We need the E-shaped layer of a transformer core. It carries the flux through one coil and back round both sides. Layers are laced into the coil by hand from alternate ends, to a stack 72 mm deep.

Measure from the outer edge of the E's back and the centre line of its middle leg:
- The coil's bore is 56.6 mm wide. Its outside is 55 mm from the centre line.
- Coil and end boards lie between 28.3 and 121.7 mm.
- A straight yoke piece, 168 × 28 mm, closes the open end from 122 mm.
- Two bolts in sleeves of 7.6 mm outside diameter pass 70 mm either side of the centre line, at 14 mm.
- Frame lips stand 87 mm either side.

Each turn of the coil sees 1.18 V at 50 Hz. Peak flux density should stay under 1.4 T. We use 144,000 layers a year.

The middle leg is 56 mm wide, which leaves 0.3 mm a side in the bore. With 72 mm of stack, 96% of it steel, the peak is 1.18 / (4.44 × 50 × 0.056 × 0.072 × 0.96) = 1.37 T.

The flux divides in the back, so the back and both outer legs need only half that width, 28 mm. The windows are then 28 mm wide, and the outer legs stand 1 mm clear of the coil. The legs end at 122 mm, where the yoke piece butts on. Overall the E is 168 × 122 mm.

The material is M400-50A electrical steel, 0.5 mm thick to limit eddy currents. It is stamped, which suits this number. Three sheets are counted into each 1.5 mm layer, so the lacer handles 48 layers instead of 144. Two 8 mm holes in the back pass the bolt sleeves with 0.2 mm of play all round.

The model, in CadQuery:

```python
"""E packet."""

import cadquery as cq

CORE_W = 168
CORE_H = 150
SHEET = 0.5
LEG = CORE_W / 6
TONGUE, WINDOW_H = 2 * LEG, CORE_H - 2 * LEG
PACKET = 3 * SHEET  # the sheets are laced in threes
BOLT_Y = (CORE_W - LEG) / 2
BOLT_HOLE = 8  # takes the sleeve

WINDOW_X = (TONGUE + LEG) / 2

result = (
    cq.Workplane("XY")
    .box(CORE_W, CORE_H - LEG, PACKET, centered=(True, False, False))
    .pushPoints([(-WINDOW_X, CORE_H / 2), (WINDOW_X, CORE_H / 2)])
    .rect(LEG, WINDOW_H)
    .cutBlind(PACKET)
    .pushPoints([(-BOLT_Y, LEG / 2), (BOLT_Y, LEG / 2)])
    .circle(BOLT_HOLE / 2)
    .cutBlind(PACKET)
)
```
